A toy's head turns from side to side because this link, one per toy and 100,000 a year, rocks on a fixed 4.6 mm pin. An eccentric 12.8 mm in diameter turns with a 2.2 mm throw about an axis 19.6 mm from that pin, and must move a slot 6.3 mm wide in the neck, 33 mm from the pin; seen from the pin, the two directions lie 28.6 degrees apart. All this happens in a layer 2.5 mm thick, and just beyond the slot the body's wall crosses it, 34.3 mm from the pin. The neck tilts relative to the link as it turns, up to 15 degrees each way, and a child twisting the head puts 25 N on the link's end.

The link slides at three places and is flat, so it is one acetal moulding 2.5 mm thick.

A fork 13 mm wide straddles the eccentric. The eccentric's centre moves between 17.4 and 21.8 mm from the pivot; the fork's round bottom is centred at 17.1 and its prongs reach 23.2, so it neither bottoms nor runs off. The swing is asin(2.2/19.6) = 6.4 degrees each way, which moves the far end 3.7 mm.

That end is a slice of a 6 mm ball. A square end would jam in the neck's slot as the neck tilts; the ball keeps its width at every angle. It is cut to the link's thickness, and the tool parts through its middle. Its tip is cut off 0.8 mm past the centre, since a whole ball would reach 36 mm from the pin and hit the body's wall.

The arm narrows to about 4.3 mm where it runs into the ball. There 25 N x 2.1 mm over 7.7 mm³ is 7 MPa. Toward the pivot it widens, but the fork's slot cuts into it and leaves 10.3 mm beside the fork's bottom: 25 N x 18 mm over 44 mm³ is 10 MPa. The fork's free prong bears the most. The eccentric presses on it with 25 x 33/21.8 = 38 N, 4.7 mm out from where it is 4.7 mm wide, and 38 N x 4.7 mm over 9.3 mm³ is 19 MPa. Acetal yields at about 60 MPa.

The part in OpenSCAD (millimetres):

```openscad
// Head link. Rocks on a fixed pin: its fork straddles the eccentric, and its ball swings the neck. The pin's axis is z, which counts from the toy's middle plane; the arm lies along x.

$fn = 96;

function toward(start, length, angle) = start + length * [cos(angle), sin(angle)];
function bearing(start, end) = atan2(end[1] - start[1], end[0] - start[0]);

PLAY = 0.1;
HEAD_AT = [0, -28, 118];
NECK_LEAN = 40;
BALL_D = 6;
CRANK = [0, 70];
PIN_D = 4.6;
LINK = [12.3, 14.8];
ECCENTRIC = 2.2;
ECCENTRIC_D = 12.8;
LINK_PIVOT_Z = -72;
LINK_ARM = 33;
LINK_PIVOT = toward([HEAD_AT[1], HEAD_AT[2]], LINK_PIVOT_Z, 90 + NECK_LEAN);
LINK_FORK = bearing(LINK_PIVOT, CRANK) - 90 - NECK_LEAN;  // between the link's arm and its fork

reach = norm(CRANK - LINK_PIVOT);
gap = ECCENTRIC_D + 2 * PLAY;
thickness = LINK[1] - LINK[0];

module slot(separation, height) {
    hull()
        for (side = [-1, 1])
            translate([side * separation / 2, 0])
                circle(d = height);
}

module profile() {
    difference() {
        union() {
            circle(5.6);
            polygon([
                [0, -4.6], [LINK_ARM - 12, -7], [LINK_ARM - 2, -2.1],
                [LINK_ARM, -2.1], [LINK_ARM, 2.1], [LINK_ARM - 2, 2.1],
                [17, 8.6], [12, 8.6], [-1.4, 5.3]
            ]);
            rotate(-LINK_FORK)
                polygon([
                    [0, -5.4], [5, -gap / 2 - 5.5], [reach - 7, -gap / 2 - 6],
                    [reach + 3.6, -gap / 2 - 3], [reach + 3.6, gap / 2 + 3],
                    [reach - 7, gap / 2 + 6], [0, 4.6]
                ]);
        }
        rotate(-LINK_FORK)
            translate([reach + 2, 0])
                slot(2 * ECCENTRIC + 4.6, gap);
        circle(PIN_D / 2 + PLAY);
    }
}

// The ball, flattened to the link's thickness and at its tip
module ball() {
    intersection() {
        translate([LINK_ARM, 0, thickness / 2])
            sphere(d = BALL_D);
        translate([LINK_ARM - BALL_D, -BALL_D, 0])
            cube([BALL_D + 0.8, 2 * BALL_D, thickness]);
    }
}

translate([0, 0, LINK[0]])
    union() {
        linear_extrude(thickness)
            profile();
        ball();
    }
```
